A robot's tub is closed by a screwed lid on a soft foam gasket. This part sits round each lid screw and keeps the gasket from being crushed.

- Foam: 3 mm thick when free, to be held at 2 mm.
- Screw: M6, tightened to 5 N m, a pull of about 4.2 kN.
- Below: a 4 mm aluminium flange with an 8.7 mm hole at the screw.
- Above: a 3 mm aluminium lid with a 6.6 mm hole.
- The gasket strip is 26 mm wide; the screw's centre lies 14 mm from its inner edge. At least 6 mm of unbroken foam must remain on that side.
- The part stays in the gasket when the lid is lifted.
- Outdoor use, rain.
- 240 a year.

The height decides the process: the gap is 2 mm, so a ring cut from 2 mm sheet has the right height with no machining. I laser cut it from 5052 aluminium, like the lid and flange it touches, and tumble off the burr.

The bore is 6.6 mm, clear of the M6 screw. The outside must bridge the flange's 8.7 mm hole. At 12 mm it bears there on π/4 x (12² − 8.7²) = 54 mm², so 4.2 kN gives 78 MPa, well below this alloy's yield.

A 12 mm ring leaves 14 − 6 = 8 mm of foam on the inner side. Pressed into a slightly smaller hole in the foam, it stays there when the lid comes off.

The model, in build123d:

```python
"""Lid stop. It lies in the gasket round a lid screw and takes the screw's load."""

from build123d import *

CLEAR = {2.5: 2.9, 3: 3.4, 4: 4.5, 5: 5.5, 6: 6.6, 8: 9, 10: 11}
GASKET_GAP = 2
LID_STOP_D = 12


def level(z):
    return Plane.XY.offset(z)


def discs(plane, spots, d):
    with BuildSketch(plane) as sketch:
        with Locations(*spots):
            Circle(d / 2)
    return sketch.sketch


def holes(plane, spots, d, depth):
    extrude(discs(plane, spots, d), -depth, dir=plane.z_dir, mode=Mode.SUBTRACT)


def bosses(plane, spots, d, height):
    extrude(discs(plane, spots, d), height, dir=plane.z_dir)


bore = CLEAR[6]
outside = LID_STOP_D
length = GASKET_GAP
edge = 0

with BuildPart() as part:
    bosses(Plane.XY, [(0, 0)], outside, length)
    holes(level(length), [(0, 0)], bore, length)
    if edge:
        chamfer(part.edges().filter_by(GeomType.CIRCLE), edge)

result = part.part
```
